Design the working arm of a hand lever that pulls a trailer stand's locking pin. Lengths are from the pivot.

- It turns on an 18 mm bush, inside a bracket slot 7.5 mm wide that reaches 32.5 mm above and below the pivot.
- The hand end joins it 20 mm above the pivot.
- A return spring of 3.4 mm wire hooks in 58 mm below the pivot and 15 mm toward the column, and pulls up to 510 N.
- At the foot it drives a 12 mm bush held between two lugs 7.5 mm apart. The bush moves in a straight line, and rises up to 35 mm when the stand is loaded, so its distance from the pivot varies from 430 to 464 mm.
- The floor under the foot is 487 mm below the pivot.
- Hand load: 100 N, 366 mm above the pivot.
- Outdoor use; 600 a year.

Both the bracket and the lugs leave 7.5 mm, so the arm must be thin at its two ends, yet stiff between them. S355 tube of 30 x 3 mm does this: each end is pressed to a flat 6 mm thick and 45 mm wide, and the middle stays round.

The upper flat runs from 20 mm above the pivot to 68 mm below. It holds the 18.5 mm pivot hole and a 6 mm hole for the spring's hook.

The foot is flat from 340 mm to its end at 483 mm, 4 mm above the floor when the arm hangs straight. A milled slot, 12.5 mm wide, runs from 351 to 473 mm. It lets the bush slide through its whole range and leaves about 16 mm of metal on each side.

Pressing both ends closes the tube, so a 4 mm vent in the round part lets hot air out when the powder coat is baked.

The part in CadQuery (millimetres):

```python
"""Lower lever."""

from math import pi
import cadquery as cq

LUG_GAP = 7.5
TUBE_D, TUBE_T = 30, 3
LEVER_FOOT = -483
FLAT_LOW = -68
FOOT_FLAT = -340
LEVER_SEAM = 20  # two tubes butt-welded inside the bracket, as only tube ends can be flattened
TRACK_TOP, TRACK_END = -351, -473
HOOK_D, HOOK_AT = 6, (-15, -58)
VENT_D, VENT_AT = 4, -295  # lets the closed tube breathe in the oven
BRACKET_W = 35
BRACKET_T = 3
PIVOT_BUSH = (18, 3.8, BRACKET_W - 2 * BRACKET_T - 0.5)  # diameter, wall, length; the bolt is drawn tight on it
LUG_BUSH, BUSH_PLAY = (12, 1.9, LUG_GAP - 0.3), 0.5  # clamped likewise; it runs in the lever's slot
PIVOT_HOLE, TRACK_W = PIVOT_BUSH[0] + BUSH_PLAY, LUG_BUSH[0] + BUSH_PLAY
FLAT_T, FLAT_W, RUN_OUT = 2 * TUBE_T, pi * (TUBE_D - TUBE_T) / 2 + TUBE_T, 1.2 * TUBE_D


def flattened_end(end, shoulder):
    """A tube along z, pressed shut from its end to the shoulder."""
    run_out = RUN_OUT if shoulder > end else -RUN_OUT

    def transition(wall):
        return (
            cq.Workplane("XY", origin=(0, 0, shoulder))
            .slot2D(FLAT_W - 2 * wall, max(FLAT_T - 2 * wall, 0.1), 90)
            .workplane(offset=run_out)
            .slot2D(TUBE_D - 2 * wall + 0.01, TUBE_D - 2 * wall, 90)
            .loft()
        )

    return (
        cq.Workplane("XY", origin=(0, 0, end))
        .slot2D(FLAT_W, FLAT_T, 90)
        .extrude(shoulder - end)
        .union(transition(0))
        .cut(transition(TUBE_T))
    )


tube = (
    cq.Workplane("XY", origin=(0, 0, FOOT_FLAT + RUN_OUT))
    .circle(TUBE_D / 2)
    .circle(TUBE_D / 2 - TUBE_T)
    .extrude(FLAT_LOW - FOOT_FLAT - 2 * RUN_OUT)
)

openings = (
    cq.Workplane("YZ")
    .circle(PIVOT_HOLE / 2)
    .moveTo(*HOOK_AT)
    .circle(HOOK_D / 2)
    .moveTo(0, (TRACK_TOP + TRACK_END) / 2)
    .slot2D(TRACK_TOP - TRACK_END, TRACK_W, 90)
    .extrude(FLAT_T, both=True)
)

vent = cq.Workplane("YZ").moveTo(0, VENT_AT).circle(VENT_D / 2).extrude(-TUBE_D)

lever = (
    flattened_end(LEVER_SEAM, FLAT_LOW)
    .union(tube)
    .union(flattened_end(LEVER_FOOT, FOOT_FLAT))
    .cut(openings)
    .cut(vent)
)

result = lever
```
